Between the two blades of a pair of pinking shears, something must keep the plates 5 mm apart and stop the tips from spreading under 16 N at 103 mm ahead of the pivot, while a 250 N spring load clamps the joint. It is fixed to one blade's 6.025 mm bolt neck and slides on the other blade, which swings from 1.75° to 48°; each plate is flat to 5.8 mm from the pivot's centre line on its flanged side and to 10.8 mm on the other, narrowing from 14.5 mm behind the pivot at the earliest, and the handles begin 28 mm out. The joint gets oil rarely, if ever, and 100,000 are needed a year.

A round spacer has to stay within 5.8 mm of the axis. The blade would tip about its rim, 5.7 mm behind the pivot, and the clamp would hold only 250 × 5.7 / (103 + 5.7) = 13 N at the tips, less than the 16 N asked. So the part is a link, 11.4 mm wide, with a tail that reaches 16.7 mm toward the handles. Bearing at about 13 mm it holds 250 × 13 / (103 + 13) = 28 N, and most of it still lies on the other plate when the blades are wide open.

Sintered steel suits a flat shape with straight walls and one level, since the press makes the outline and the hole together. Its pores hold oil for a joint that is seldom serviced.

The bore is reamed to 6 mm, so the bolt neck grips it by about 0.02 mm. The thickness sets how deep the teeth mesh, so one face is ground to bring it to 5 mm: the face against the blade that the spacer is fixed to. The sliding face stays as the sizing press leaves it, because grinding would smear its pores shut and leave grit in them. The part is washed and filled with oil last.

CAD program (OpenSCAD, mm):

```openscad
// Spacer.

$fn = 96;

plate_gap = 5;  // between the two plates
pivot_d = 6;  // H7
spacer_d = 11.4;  // oil-filled; its tail behind the pivot is the ride, at every opening
ride_long = 11;

module spacer() {
    linear_extrude(plate_gap)
        difference() {
            hull() {
                circle(d = spacer_d);
                translate([ride_long, 0]) circle(d = spacer_d);
            }
            circle(d = pivot_d);
        }
}

spacer();
```
